This is the upper half of a rover's wheel leg, which rises at 30° from the axle to a pivot; all positions run along its centre line from the axle. It slides into a lower tube, 35.2 by 25.2 mm inside, that ends at 288 mm and has M5 bolts at 250 mm and at 274 mm, 9 mm either side of the line, and at the top it is held between two plates 25 mm apart by M8 bolts at 417 and 447 mm, while a 20 mm shaft crosses 30 mm below the line at 482 mm and the leg may rise at most 5 mm above the level plates, whose top edges lie 21 mm above that shaft's axis. In a turn the tyre, touching ground 150 mm below and 77 mm outboard of the line's start at the axle, brings 185 N upward and 130 N sideways, and over a bump 370 N upward; four are needed a year.

The lower tube's inside gives the section: 35 by 25 mm, 0.1 mm free on each side. A box tube resists bending both ways and needs only a saw and a drilling jig, so I take 6061 with a 2 mm wall.

The turn is the hard case. Sideways, 130 N on 0.49 m makes 64 N m at the first plate bolt, 52 MPa with the holes taken off; the weight brings it to about 90 MPa, a third of yield.

A bolt pulled tight would crush a 2 mm wall. The holes are therefore larger than the bolts, 12 mm at the plates and 8 mm at the splice, to take sleeves. The tube starts at 236 mm, which gives 52 mm of overlap. Its top is mitred at 45°: cut square, the upper corner would stand 11 mm above the plates, and now it stands 2 mm. The underside passes the shaft with 2.6 mm to spare.

The model, in CadQuery:

```python
"""Upper leg. x runs up the centre line from the tube's lower end, which lies 236 mm from the axle; y points to the leg's upper side and z across it."""

import math

import cadquery as cq

UPPER_LEG, UPPER_FROM, UPPER_TO, UPPER_MITRE = (35, 25, 2), 236, 463, 45
SPLICE_BOLTS, SPLICE_SLEEVE = ((250, 0), (274, -9), (274, 9)), (8, UPPER_LEG[1] - 0.1)  # sleeve: diameter and length; the bolts clamp the inner tube before they land on it
APEX_BOLTS, SLEEVE_D = (417, 447), 12
SPARE_HOLES, SPARE_D = ((376, -10), (376, 10)), 3.2

depth, width, wall = UPPER_LEG
length = UPPER_TO - UPPER_FROM
mitre = depth / 2 * math.tan(math.radians(UPPER_MITRE))

bore = cq.Workplane("YZ").rect(depth - 2 * wall, width - 2 * wall).extrude(length + depth)
leg = (
    cq.Workplane("XY")
    .polyline([(0, -depth / 2), (length + mitre, -depth / 2), (length - mitre, depth / 2), (0, depth / 2)])
    .close()
    .extrude(width / 2, both=True)
    .cut(bore)
)

# the holes are placed by their distance from the axle
leg = (
    leg.copyWorkplane(cq.Workplane("XY", origin=(-UPPER_FROM, 0, width / 2)))
    .pushPoints(SPLICE_BOLTS)
    .hole(SPLICE_SLEEVE[0])
    .pushPoints(SPARE_HOLES)
    .hole(SPARE_D)
    .pushPoints([(s, 0) for s in APEX_BOLTS])
    .hole(SLEEVE_D)
)

result = leg
```
